The front of a 4 kg floor robot rests on one swivelling roller. Please design the fork between them. Datum: the swivel axis, z up from the floor.

A 5 mm steel stem is fixed in the fork; its lower end is at z 27, and it turns in the chassis above. The fork sits in a round well of radius 24.4 with its roof at z 34.5, under a washer 1 mm thick. The roller is 24 across and 20.8 wide over its hubs. It turns on a 3 mm steel axle, 28 long, which the fork holds 8 mm behind the swivel at z 12.

It carries at most about 13 N, and for a moment all 40 N as the robot drops off a door sill. Sills of 15 mm slide in under it from the front. Hair and grit are everywhere and should stay out of the well. We make 300,000 robots a year.

Sills and hair call for a closed shape, so the fork is a dome and not two bare legs. Its radius is 23.2, which leaves 1.2 mm to the well. The underside rises from 6.5 mm above the floor in the middle to 19 near the rim, so a sill lifts it.

PA6 is tough enough for the drops and holds pressed steel pins. The dome is 1.8 thick. The roller's slot is 21.6 wide at floor level, and its draft of 0.6° a side narrows it to 21.35 at the axle. That leaves the roller 0.27 of play a side. The axle is held in lugs 3 mm thick.

The stem is pressed 6.4 mm deep into a 9 mm boss and stands on a 2 mm roof. At 40 N and 8 mm of trail the moment is 320 N mm. The edge pressure is 320 / (5 × 6.4² / 6) = 9 MPa, light for PA6.

Behind the roller the dome ends in a flat land at z 18.5, since it would otherwise run out to a feather edge. Two cross pins in the mould form the axle holes.

CAD program (FreeCAD, mm):

```python
"""Caster fork."""

import math

import FreeCAD as App
import Part
from FreeCAD import Vector

DRAFT = 0.6
THIN = 1.8
SIDES = (1, -1)  # left, right
FIT = 0.04
CASTER_WELL_R = 24.4
CASTER_ROOF = 34.5
TRAIL, CASTER_R, CASTER_W = 8, 12, 20


def rect(x0, x1, y0, y1, z, r=0):
    if not r:
        return Part.makePolygon([Vector(x0, y0, z), Vector(x1, y0, z), Vector(x1, y1, z), Vector(x0, y1, z), Vector(x0, y0, z)])
    up = Vector(0, 0, 1)
    return Part.Wire([
        Part.makeLine(Vector(x0 + r, y0, z), Vector(x1 - r, y0, z)),
        Part.makeCircle(r, Vector(x1 - r, y0 + r, z), up, 270, 360),
        Part.makeLine(Vector(x1, y0 + r, z), Vector(x1, y1 - r, z)),
        Part.makeCircle(r, Vector(x1 - r, y1 - r, z), up, 0, 90),
        Part.makeLine(Vector(x1 - r, y1, z), Vector(x0 + r, y1, z)),
        Part.makeCircle(r, Vector(x0 + r, y1 - r, z), up, 90, 180),
        Part.makeLine(Vector(x0, y1 - r, z), Vector(x0, y0 + r, z)),
        Part.makeCircle(r, Vector(x0 + r, y0 + r, z), up, 180, 270),
    ])


def narrowing(a, b):
    return abs(b - a) * math.tan(math.radians(DRAFT))


def prism(x0, x1, y0, y1, a, b, r=0):
    """The rectangle carried from level a to level b, narrowing on the way."""
    d = narrowing(a, b)
    start = rect(x0, x1, y0, y1, a, r)
    end = rect(x0 + d, x1 - d, y0 + d, y1 - d, b, r - d if r else 0)
    return Part.makeLoft([start, end], True, True)


def disc_prism(r, a, b):
    return Part.makeCone(r, r - narrowing(a, b), b - a, Vector(0, 0, a))


FORK_LAND = 18.5
FORK_RIM = 24
FORK_ROOF = 25
STEM_LOW = 27


def fork_hood(grow, a, b):
    block = prism(-CASTER_W / 2 - 0.8 - grow, CASTER_W / 2 + 0.8 + grow, TRAIL - CASTER_R - 1 - grow, 30, a, b, 2 + grow)
    return block.common(disc_prism(CASTER_WELL_R - 2.4 + grow * 0.6, a, b))


def fork_dome(inset):
    r = CASTER_WELL_R - 1.2 - inset
    low = Vector(0, 0, 6.5 + inset)
    side = Vector(r - 0.2, 0, 19)
    arc = Part.Arc(low, Vector(0.62 * r, 0, 9.3 + inset), side).toShape()
    lines = Part.makePolygon([side, Vector(r, 0, FORK_RIM), Vector(0, 0, FORK_RIM), low])
    profile = Part.Face(Part.Wire([arc] + lines.Edges))
    return profile.revolve(Vector(0, 0, 0), Vector(0, 0, 1), 360)


fork = fork_dome(0).cut(fork_dome(THIN))

hood_limit = fork_dome(0.3).fuse(Part.makeCylinder(30, 30 - (FORK_RIM - 1), Vector(0, 0, FORK_RIM - 1)))
fork = fork.fuse(fork_hood(1.9, 5, FORK_ROOF + 2).common(hood_limit)).removeSplitter()

for s in SIDES:
    x0, x1 = sorted((s * (CASTER_W / 2 + 0.8), s * (CASTER_W / 2 + 3.8)))
    fork = fork.fuse(prism(x0, x1, TRAIL - 3.6, TRAIL + 3.6, CASTER_R + 2.8, CASTER_R - 3.4))
fork = fork.removeSplitter()

fork = fork.cut(fork_hood(0, 0, FORK_ROOF))
fork = fork.cut(prism(-CASTER_W / 2 - 0.8, CASTER_W / 2 + 0.8, TRAIL, 30, 0, FORK_LAND))  # behind the roller the dome ends in a land, not a feather edge

fork = fork.fuse(disc_prism(9 / 2, FORK_ROOF + 2, CASTER_ROOF - 1.05)).removeSplitter()
fork = fork.cut(Part.makeCylinder((5 - FIT) / 2, CASTER_ROOF - STEM_LOW, Vector(0, 0, STEM_LOW)))
fork = fork.cut(Part.makeCylinder((3 - FIT) / 2, 60, Vector(-30, TRAIL, CASTER_R), Vector(1, 0, 0)))

result = fork.removeSplitter()
Part.show(result)
```
